Between a robot's elbow and its forearm tube we need an end fitting that can be unclamped on site. 120 a year.

Put z = 0 on the elbow's shoulder, which is Ø142. The elbow offers a pilot bore of Ø72, a contact face at z = 9.5 and holes for two 6 mm dowels on Ø83, at 30° and 180°. A clamp, Ø140, fills z = 0 to 18. On this part it grips a Ø102 lip that is straight to z = 12.5, then a 20° cone down to a Ø94 neck.

A harness socket stands inside at z = 18 and faces the elbow: 20 x 30 mm, with two M3 screws 42 mm apart, and leads that need a Ø24 way behind it.

The tube's end is turned to Ø89, with a bore of Ø82. It reaches in from z = 32.3 and is to be bonded and secured. Bending reaches 1,210 N·m in a brake stop.

Pilot, lip and tube socket must share one axis, or the forearm points askew. Turning gives that, from 6061-T6 bar, and at 120 a year it needs no tooling.

The nose has a Ø71.9 pilot, 5 mm long, and the lip and cone for the clamp. Two dowels are pressed into its face. A web 4 mm thick, from z = 18 to 22, carries the harness socket on M3 threads, with the Ø24 way through its middle.

Behind the web the inside flares from Ø66 to the tube's Ø82. The socket for the tube is Ø89.1 and 34 mm deep, which leaves 0.05 mm for adhesive. Four M4 countersunk screws, unevenly spaced, secure and clock the tube.

Outside, a cone runs from Ø142 down to Ø100 at z = 48, and a cylinder goes on to z = 66. The wall round the tube is then 5.4 mm. Its modulus of 36,300 mm³ puts 1,210 N·m at 33 MPa, screw holes aside.

CAD program (CadQuery, mm):

```python
"""Forearm collar."""

from math import cos, radians, sin, tan
import cadquery as cq

DRILL_POINT = 118
LEAD = 0.5  # lead-in chamfer
CAST_SLIP = 0.1  # play on the diameter of the pilot, whose bore is milled in the elbow's casting
DOWEL_GRIP = 0.02  # a dowel's hole is reamed under its size in one piece, and over it in the other
REAM_SHORT = 0.5  # a reamer stops short of a blind hole's floor


def polar(radius, angle, z=0):
    return (radius * cos(radians(angle)), radius * sin(radians(angle)), z)


SUNK_HEAD = 2.24  # ISO 10642: head over thread diameter
WEB = 4
CLAMP_CONE = 20
PORT_DOWELS = (30, 180)

# Harness plug
PLUG_PITCH, PLUG_SCREW, PLUG_WAY = 42, 3, 24

# Forearm port
PORT_D, TIP, NECK, PILOT, BORE = 142, 102, 94, 72, 66
LENGTH, FACE, LIP, REACH = 18, 9.5, 12.5, 5
DOWEL = (6, 16)

TUBE_WALL = 4
TUBE_SKIM = 1
SOCKET = 34
BOND = 0.1
TUBE_SCREW = 4
TUBE_SCREW_CLEAR = 4.5
TUBE_SCREW_BACK = 8
TUBE_SCREWS = (45, 135, 215, 325)
SCREW_SINK = 0.3
TUBE = 90
OUTER, SHOULDER, END = 100, 48, 66

# Half section, as (radius, z)
web = LENGTH + WEB
bore = TUBE / 2 - TUBE_WALL
seat = (TUBE - TUBE_SKIM + BOND) / 2
outer = OUTER / 2
pilot = (PILOT - CAST_SLIP) / 2
nose = FACE - REACH
way = PLUG_WAY / 2
neck_z = LIP + (TIP - NECK) / 2 * tan(radians(CLAMP_CONE))

section = [
    # flare and tube socket
    (bore - (END - SOCKET - 2 - web), web),
    (bore, END - SOCKET - 2),
    (bore, END - SOCKET),
    (seat, END - SOCKET),
    (seat, END - 0.8),
    (seat + 0.8, END),
    # outside
    (outer - 2, END),
    (outer, END - 2),
    (outer, SHOULDER),
    (PORT_D / 2, web),
    (PORT_D / 2, LENGTH),
    # neck, coned lip and pilot
    (NECK / 2, LENGTH),
    (NECK / 2, neck_z),
    (TIP / 2, LIP),
    (TIP / 2, FACE + LEAD),
    (TIP / 2 - LEAD, FACE),
    (pilot, FACE),
    (pilot, nose + LEAD),
    (pilot - LEAD, nose),
    (BORE / 2, nose),
    # web, with the way for the harness
    (BORE / 2, LENGTH),
    (way + LEAD, LENGTH),
    (way, LENGTH + LEAD),
    (way, web - LEAD),
    (way + LEAD, web),
]
collar = cq.Workplane("XZ").polyline(section).close().revolve(360, (0, 0, 0), (0, 1, 0))

# Dowels
reamed = (DOWEL[0] - DOWEL_GRIP) / 2
core = (DOWEL[0] - 0.2) / 2
floor = FACE + DOWEL[1] / 2 + 1
dowel_hole = (
    cq.Workplane("XZ")
    .polyline([
        (0, FACE - 0.3),
        (reamed, FACE - 0.3),
        (reamed, floor - REAM_SHORT),
        (core, floor - REAM_SHORT),
        (core, floor),
        (0, floor + core / tan(radians(DRILL_POINT / 2))),
    ])
    .close()
    .revolve(360, (0, 0, 0), (0, 1, 0))
)
for angle in PORT_DOWELS:
    collar = collar.cut(dowel_hole.translate(polar((PILOT + NECK) / 4, angle)))

# Harness socket
socket_holes = (
    cq.Workplane("XY", origin=(0, 0, LENGTH - 1))
    .pushPoints([(0, PLUG_PITCH / 2), (0, -PLUG_PITCH / 2)])
    .circle(PLUG_SCREW / 2)
    .extrude(WEB + 2)
)
collar = collar.cut(socket_holes)

# Tube screws
clear = TUBE_SCREW_CLEAR / 2
sink = round(SUNK_HEAD * TUBE_SCREW + 2 * SCREW_SINK, 1) / 2
inner = outer - (OUTER - TUBE + TUBE_SKIM) / 2 - 0.5
screw_hole = (
    cq.Workplane("XY", origin=(0, 0, END - TUBE_SCREW_BACK))
    .polyline([
        (inner, 0),
        (inner, clear),
        (outer - (sink - clear), clear),
        (outer + 0.3, sink + 0.3),
        (outer + 0.3, 0),
    ])
    .close()
    .revolve(360, (0, 0, 0), (1, 0, 0))
)
for angle in TUBE_SCREWS:
    collar = collar.cut(screw_hole.rotate((0, 0, 0), (0, 0, 1), angle))

result = collar
```
